An isolator's knob is padlocked against this fixed ring. Three padlocks, shackles 4 to 6 mm, must fit at OFF, and none once the knob is more than 10 degrees from it. It also stops the knob at both ends of its 90 degree clockwise turn, against 4 N m.

Datum: shaft axis and door face, Z towards the operator.

- Knob: disc 57.4 across, Z 9.8 to 23.5, hollow from behind up to Z 21.5 between radii 8 and 26.7. At OFF it has pockets, 8 wide and open to the front, at -35, 0 and 180 degrees, with floors at Z 11.3, 15.2 and 15.2. Their walls, 11.6 over the outside, reach inward to radius 16.4 and can meet stops.
- Front plate underneath: 61.5 square, top at Z 7.5, with screw bosses for 2.9 mm screws at radius 11.8, angles 90 and 250 degrees.
- Hub: 14 across up to Z 8.1, then 12.

Handle outline up to 75 square. 50,000 a year, knocked in use.

Padlocks and knocks call for a tough plastic, so I mould it in polycarbonate. A ring stands round the knob with a wall of 2.1 to 2.5 mm, on a square cap whose skirt fits over the front plate. The skirt takes the torque, and the two screws lie under the knob.

The windows match the three pockets. Those at 0 and 180 degrees are 9 x 12 mm and leave 6.3 mm above the pocket floors. On the way to ON the pocket from 0 degrees passes the window at -35. I make that one an arch with its top at Z 18, so only 2.8 mm is open as the pocket passes, and a 4 mm shackle can't enter. At OFF its own, lower pocket leaves 6.7 mm. Two opposite slides form all three. The shallow frame round the arch thins the ring there to 1.1 mm.

Two curved lugs, 2.4 mm thick and 4 mm high, meet the pocket walls. Both work at each end, so each takes 4,000 / 24.2 / 2 = 83 N.

CAD program (CadQuery, mm):

```python
"""Shroud. Z counts from 8.5 behind the door face, so SHROUD_TOP, 18 here, is the brief's Z 9.5."""

import math

import cadquery as cq


def polar(r, angle):
    return r * math.cos(math.radians(angle)), r * math.sin(math.radians(angle))


ROUND_DRAFT = 0.7
FIT = 0.2
WALL = 1.8
THROW = 90  # OFF to ON, clockwise from the front
SCREW_HOLE = 3.2
PLATE = 64
SKIN = 2
HUB_D = 14
HUB_SHOULDER = 16.6
DRIVE_D = 12
FRONT = 61.5
SHROUD, SHROUD_Z, SHROUD_TOP, RING_D, RING_BORE, RING_TOP = 64.5, 11.5, 18, 63, 58, 33.5
PAD_R, PAD_ANGLES, PAD_D, PAD_H = 11.8, (90, 250), 6.6, 1.5  # the shroud's screws, under the knob; uneven, so that it fits one way
PADS = [polar(PAD_R, a) for a in PAD_ANGLES]
LUG_R, LUG_T, LUG_H = 25.4, 2.4, 4  # two lugs stop the knob at OFF and at ON
LOCK_W, LOCK_H, ARCH_H, ARCH_AT, LOCK_POCKET = 9, 12, 8.5, -35, (21, 8)


def up(z):
    return cq.Workplane("XY", origin=(0, 0, z))


def down(z):
    """A sketch plane that faces the back; its y runs against Y."""
    return cq.Workplane(cq.Plane(origin=(0, 0, z), xDir=(1, 0, 0), normal=(0, 0, -1)))


def rounded_square(size, radius):
    return cq.Sketch().rect(size, size).vertices().fillet(radius)


def plain_windows():
    """The two padlock windows on the X axis."""
    return up(SHROUD_TOP).box(2 * PLATE, LOCK_W, LOCK_H, centered=(True, True, False))


def arch_window():
    """A padlock window in a shallow frame, drawn along X by its neighbour's slide"""
    spring_line = SHROUD_TOP + ARCH_H - LOCK_W / 2
    face = cq.Plane(
        origin=(*polar(RING_D / 2 - 1.2, ARCH_AT), 0),
        xDir=(*polar(1, ARCH_AT + 90), 0),
        normal=(*polar(1, ARCH_AT), 0),
    )
    frame = cq.Workplane(face).center(0, SHROUD_TOP + LOCK_H / 2).rect(LOCK_W + 2, LOCK_H).val()
    arch = (
        cq.Workplane(face)
        .moveTo(-LOCK_W / 2, SHROUD_TOP)
        .lineTo(LOCK_W / 2, SHROUD_TOP)
        .lineTo(LOCK_W / 2, spring_line)
        .threePointArc((0, SHROUD_TOP + ARCH_H), (-LOCK_W / 2, spring_line))
        .close()
        .val()
    )
    window = cq.Workplane(obj=cq.Solid.extrudeLinear(frame, [], cq.Vector(PLATE / 2, 0, 0)))
    return window.union(cq.Workplane(obj=cq.Solid.extrudeLinear(arch, [], cq.Vector(-5, 0, 0))))


def lug(start, end):
    """The outline of a lug between two pockets of the knob, centred on the angles start and end."""
    inner, outer, middle = LUG_R - LUG_T, LUG_R, (start + end) / 2
    half_pocket = LOCK_POCKET[1] / 2 + WALL
    inner_gap = math.degrees(math.asin(half_pocket / inner))
    outer_gap = math.degrees(math.asin(half_pocket / outer))
    return (
        up(SHROUD_TOP)
        .moveTo(*polar(inner, start + inner_gap))
        .lineTo(*polar(outer, start + outer_gap))
        .threePointArc(polar(outer, middle), polar(outer, end - outer_gap))
        .lineTo(*polar(inner, end - inner_gap))
        .threePointArc(polar(inner, middle), polar(inner, start + inner_gap))
        .close()
    )


shroud = (
    up(SHROUD_Z)
    .placeSketch(rounded_square(SHROUD, 4))
    .extrude(SHROUD_TOP - SHROUD_Z, taper=1)
    .copyWorkplane(up(SHROUD_TOP))
    .circle(RING_D / 2)
    .extrude(RING_TOP - SHROUD_TOP, taper=ROUND_DRAFT)
    .edges(">Z")
    .fillet(1)
    .copyWorkplane(down(RING_TOP))
    .circle(RING_BORE / 2 + FIT)
    .cutBlind(RING_TOP - SHROUD_TOP, taper=ROUND_DRAFT)
)
shroud = shroud.cut(
    up(SHROUD_Z)
    .placeSketch(rounded_square(FRONT + 0.1, 2.6))
    .extrude(SHROUD_TOP - SKIN - SHROUD_Z, taper=1)
)
shroud = shroud.cut(arch_window()).cut(plain_windows())

# Seat of the hub's shoulder, pads for the screws, and the lugs that the walls of the knob's pockets meet
shroud = (
    shroud.copyWorkplane(down(SHROUD_TOP - SKIN))
    .cboreHole(DRIVE_D + 2 * FIT, HUB_D + 0.5, HUB_SHOULDER + FIT - SHROUD_TOP + SKIN)
    .copyWorkplane(up(SHROUD_TOP))
    .pushPoints(PADS)
    .circle(PAD_D / 2)
    .extrude(PAD_H)
    .copyWorkplane(up(RING_TOP))
    .pushPoints(PADS)
    .hole(SCREW_HOLE)
)
for ends in ((0, 180 - THROW), (-180, ARCH_AT - THROW)):
    shroud = shroud.union(lug(*ends).extrude(LUG_H, taper=1))

result = shroud
```
